Fingers must be kept from a toothed belt at an exoskeleton's hip and knee, where it runs round a pulley under a fixed plate. From the pulley's axis, the belt's back reaches 29.6 mm; it lies 1.6 to 10.6 mm below the plate and leaves toward a motor 122 mm away, where the limb shields it from about 62 mm on. A 30 mm tensioning roller stands 41 mm toward the motor and can be set anywhere from 31 to 41 mm to one side. A ring turns 16 mm below the plate, with twelve screw heads on a 100 mm circle that stand 4 mm above it, and on the side away from the motor a cable chute sweeps past at 46 mm radius. The plate is 45 mm in radius round the axis and, but for a lobe over the roller, narrows to 29 mm on each side toward the motor. It offers M3 threads on a 74 mm circle, 15° behind the pulley's cross line on both sides. Four a year; no load but a knock.

The open gap is 16 mm high, enough for a finger. A wall 11 mm high hung from the plate leaves a 5 mm slit over the turning ring, and 1 mm over its screw heads, so it can't be deeper.

The wall is a horseshoe, 44 mm in outer radius, so it passes 2 mm inside the chute. One leg runs 55 mm toward the motor, almost to the limb, and the end stays open for the belt. The other bulges round the near half of the roller, along its whole path, with 1 mm of air, so the tension can be set with the guard in place. It ends 44 mm out, so the roller's far half stays open, which must be tried with a test finger.

A 2 mm flange turns inward to a radius of 32.5 mm, 2.9 mm clear of the belt's back. Along the open leg, where the plate narrows, it also closes the top, to a gap of 3.5 mm. It takes two M3 screws from below.

The bulge and the flange would need a mould, or a block of which milling leaves less than a tenth. Powder-printed PA12 gives both in one piece, and 2 mm walls are enough for a knock.

CAD program (FreeCAD, mm):

```python
"""Belt guard. Keeps fingers from the belt in the gap under the plate.
Drawn about the pulley's axis, with y toward the motor; the plate's underside is at z = 59."""

import math
import FreeCAD as App
import Part
from FreeCAD import Vector

CLEARANCE = {2.5: 2.9, 3: 3.4, 4: 4.5, 5: 5.5, 6: 6.6, 8: 9}
BALL_BEARINGS = {"6801": (12, 14.9, 21, 5), "6901": (12, 15.8, 24, 6), "686": (6, 8.2, 13, 5), "6200": (10, 16.4, 30, 9), "7200": (10, 18.3, 30, 9)}  # bore, inner ring, outside, width


def polar(radius, angle):
    return radius * math.cos(math.radians(angle)), radius * math.sin(math.radians(angle))


def both(*points):
    """Each point and its mirror image across the middle line."""
    return [(s * x, y) for x, y in points for s in (1, -1)]


DRUM_R = 74
PULLEY_AT = 48
ROLLER_AT = (37, 41)
ROLLER_SLIDE = (-6, 4)
PLATE_AT = 59
COVER_CIRCLE = 37
GUARD_R, GUARD_END, GUARD_WALL, GUARD_SCREWS = 44, 55, 2, both(polar(COVER_CIRCLE, -15))


def pad(edges, start, end):
    face = Part.Face(Part.Wire([e.toShape() for e in edges]))
    face.translate(Vector(0, 0, start))
    return face.extrude(Vector(0, 0, end - start))


ROLLER_R = BALL_BEARINGS["6200"][2] / 2
ROLLER_WAY = [(ROLLER_AT[0] + k, ROLLER_AT[1]) for k in ROLLER_SLIDE]


def horseshoe(r, start, end):
    a, b = Vector(-r, 0, 0), Vector(r, 0, 0)
    c, d = Vector(r, GUARD_END, 0), Vector(-r, GUARD_END, 0)
    return pad([
        Part.Arc(a, Vector(0, -r, 0), b),
        Part.LineSegment(b, c),
        Part.LineSegment(c, d),
        Part.LineSegment(d, a),
    ], start, end)


def roller(wall, start, end):
    r = ROLLER_R + 1 + wall
    (x0, y), (x1, _) = ROLLER_WAY
    a, b = Vector(x0, y - r, 0), Vector(x1, y - r, 0)
    c, d = Vector(x1, y + r, 0), Vector(x0, y + r, 0)
    return pad([
        Part.LineSegment(a, b),
        Part.Arc(b, Vector(x1 + r, y, 0), c),
        Part.LineSegment(c, d),
        Part.Arc(d, Vector(x0 - r, y, 0), a),
    ], start, end)


near = Part.makeBox(DRUM_R, ROLLER_AT[1] + 3, PLATE_AT - PULLEY_AT, Vector(0, 0, PULLEY_AT))
outside = horseshoe(GUARD_R, PULLEY_AT, PLATE_AT).fuse(roller(GUARD_WALL, PULLEY_AT, PLATE_AT).common(near)).removeSplitter()

part = outside.cut(horseshoe(GUARD_R - GUARD_WALL, PULLEY_AT, PLATE_AT - GUARD_WALL))
part = part.cut(horseshoe(32.5, PULLEY_AT, PLATE_AT))
part = part.cut(roller(0, PULLEY_AT, PLATE_AT))
for x, y in GUARD_SCREWS:
    part = part.cut(Part.makeCylinder(CLEARANCE[3] / 2, GUARD_WALL, Vector(x, y, PLATE_AT - GUARD_WALL)))

result = part.removeSplitter()
Part.show(result)
```
